The horn turns a servo's rotation into pushrod movement on a drone's tail. It must come off for trimming and go back without play.

- Shaft: 3.9 mm spline, 15 teeth, 3.4 mm at the roots, tip chamfered 0.4 mm. The servo's case starts 2.85 mm below the tip.
- A steel ring, 4.1 mm across and 0.8 mm thick, lies on the shaft's tip under the head of an M1.6 screw, 3 mm across. Its outer rim is bevelled 0.25 mm on the screw's side. The horn holds it.
- Pushrod pin: runs in a brass eyelet 8 mm from the axis, 1.7 mm outside, flared to 2.2 mm at the end toward the case only, 1.2 mm long. The horn holds this too.
- A second, plain 1.1 mm link hole at 6.1 mm gives a shorter throw.

At stall the shaft gives 0.166 N·m. The pin then pushes with 21 N across the arm and, at the ends of travel, 36 N along it. One goes with each of 30,000 servos a year.

Ring and eyelet both have to be held for good, so I mould the horn round them in PA6-GF30. Plastic closes over the ring's bevel on one side and its rim on the other.

The eyelet's one flare stops it toward the screw's side; toward the case only the plastic's shrinkage would grip the smooth barrel. So I ask the eyelet's designer to have its plain end flared to 2.2 mm as well, ahead of moulding, and the horn has the same 0.25 mm deep cone on the screw's side. Flaring takes up 0.1 mm of length, so the eyelet must start 1.3 mm long to end at 1.2 mm. The second cone leaves 0.25 mm of plastic to the 1.1 mm hole.

The socket is 2 mm deep and leaves 0.85 mm to the case. It copies the spline 0.02 mm under size, a push fit without play. At stall the teeth see 91 N; over 15 flanks, 0.25 mm high and about 1.3 mm long, that is 19 MPa.

The hub is 5.7 mm across, 0.9 mm of wall round the spline. The arm is 3.6 mm wide and 1.2 mm thick, as long as the eyelet, and reaches 9.6 mm. Bending is worst near the hub, so the arm sweeps up in thickness there. With the 36 N pull added, stress stays at about 40 MPa.

The 1.1 mm hole leaves 0.5 mm of plastic to the eyelet's barrel, but only 0.17 mm to its flare on the case's side.

CAD program (FreeCAD, mm):

```python
"""Horn, drawn upside down: the screw's side lies on Z = 0, and the socket opens upward, toward the servo's case."""

import math

import FreeCAD as App
import Part
from FreeCAD import Vector

SPLINE_D = 3.9
SPLINE_ROOT_D = 3.4
SPLINE_TEETH = 15
SPLINE_CREST, SPLINE_TROUGH = 0.36, 0.16  # shares of the pitch
HORN_D, HORN_H, SOCKET_DEPTH, SOCKET_GRIP = 5.7, 2.8, 2, 0.02
ARM_W, ARM_T, ARM_REACH, ARM_BLEND = 3.6, 1.2, 9.6, 1
RAMP_REACH, RAMP_H = 5.2, 0.9  # the arm sweeps up to the hub
INNER_HOLE_R = 6.1
INNER_HOLE_D = 1.1
OUTER_HOLE_R = 8
EYE_D = 2.2
EYELET_D = 1.7  # between its flares
SEAT_D, SEAT_KEY = 4.1, 0.25  # the steel floor of the socket, and the chamfer under which the plastic grips it


def polar(radius, degrees):
    return Vector(radius * math.cos(math.radians(degrees)), radius * math.sin(math.radians(degrees)), 0)


def spline(play=0):
    step = 360 / SPLINE_TEETH
    tooth = [(SPLINE_ROOT_D, SPLINE_TROUGH - 1), (SPLINE_D, -SPLINE_CREST), (SPLINE_D, SPLINE_CREST), (SPLINE_ROOT_D, 1 - SPLINE_TROUGH)]
    points = [polar((d + play) / 2, step * (k + share / 2)) for k in range(SPLINE_TEETH) for d, share in tooth]
    return Part.Face(Part.makePolygon(points + [points[0]]))


def seat(d, y, mouth, floor, lead_in):
    """A round seat from Z = mouth down to Z = floor, with a lead-in."""
    hole = Part.makeCylinder(d / 2, mouth - floor, Vector(0, y, floor))
    return hole.fuse(Part.makeCone(d / 2, d / 2 + lead_in, lead_in, Vector(0, y, mouth - lead_in)))


def edges_at(shape, z):
    return [e for e in shape.Edges if abs(e.CenterOfMass.z - z) < 1e-3]


def keyhole(d, width, reach):
    """A round hub with an arm along +Y."""
    r, w = d / 2, width / 2
    x = w + ARM_BLEND
    y = math.sqrt((r + ARM_BLEND) ** 2 - x ** 2)
    angle = math.degrees(math.atan2(y, x))
    on_hub = polar(r, angle)
    on_blend = Vector(x, y, 0) - polar(ARM_BLEND, angle / 2)
    on_arm = Vector(w, y, 0)
    tip = Vector(w, reach - w, 0)

    def left(p):
        return Vector(-p.x, p.y, 0)

    return Part.Face(Part.Wire([
        Part.Arc(left(on_hub), Vector(0, -r, 0), on_hub).toShape(),
        Part.Arc(on_hub, on_blend, on_arm).toShape(),
        Part.LineSegment(on_arm, tip).toShape(),
        Part.Arc(tip, Vector(0, reach, 0), left(tip)).toShape(),
        Part.LineSegment(left(tip), left(on_arm)).toShape(),
        Part.Arc(left(on_arm), left(on_blend), left(on_hub)).toShape(),
    ]))


def make_ramp():
    run = RAMP_REACH - ARM_W / 2
    radius = (run ** 2 + RAMP_H ** 2) / (2 * RAMP_H)
    half = math.atan2(RAMP_H, run)
    x = -HORN_D / 2
    start = Vector(x, RAMP_REACH, ARM_T)
    middle = Vector(x, RAMP_REACH - radius * math.sin(half), ARM_T + radius * (1 - math.cos(half)))
    end = Vector(x, ARM_W / 2, ARM_T + RAMP_H)
    sweep = Part.Arc(start, middle, end).toShape()
    sides = Part.makePolygon([end, Vector(x, ARM_W / 2, 0), Vector(x, RAMP_REACH, 0), start])
    return Part.Face(Part.Wire([sweep] + sides.Edges)).extrude(Vector(HORN_D, 0, 0))


def make_horn_seat():
    """The horn is moulded round it, and the horn screw clamps it on the spline's tip."""
    disc = Part.makeCylinder(SEAT_D / 2, HORN_H - SOCKET_DEPTH)
    return disc.makeChamfer(SEAT_KEY, edges_at(disc, 0))


floor = HORN_H - SOCKET_DEPTH
plan = keyhole(HORN_D, ARM_W, ARM_REACH)
arm = plan.extrude(Vector(0, 0, ARM_T))
ramp = make_ramp().common(plan.extrude(Vector(0, 0, HORN_H)))
hub = Part.makeCylinder(HORN_D / 2, HORN_H - ARM_T, Vector(0, 0, ARM_T))
hub = hub.makeFillet(0.15, edges_at(hub, HORN_H))
horn = arm.fuse(ramp).fuse(hub).removeSplitter()

# Socket for the 3.9 mm, 15 tooth spline: a push fit
socket = spline(-SOCKET_GRIP).extrude(Vector(0, 0, SOCKET_DEPTH))
socket.translate(Vector(0, 0, floor))
horn = horn.cut(socket)
horn = horn.cut(Part.makeCone(SPLINE_ROOT_D / 2 - 0.05, SPLINE_D / 2 + 0.1, 0.4, Vector(0, 0, HORN_H - 0.4)))

horn = horn.cut(seat(INNER_HOLE_D, INNER_HOLE_R, ARM_T, 0, 0.08))
flare = (EYE_D - EYELET_D) / 2
horn = horn.cut(seat(EYELET_D, OUTER_HOLE_R, ARM_T, 0, flare))
# the second flare keeps the eyelet from sliding out toward the case
horn = horn.cut(Part.makeCone(EYE_D / 2, EYELET_D / 2, flare, Vector(0, OUTER_HOLE_R, 0)))
horn = horn.cut(make_horn_seat())

result = horn.removeSplitter()
Part.show(result)
```
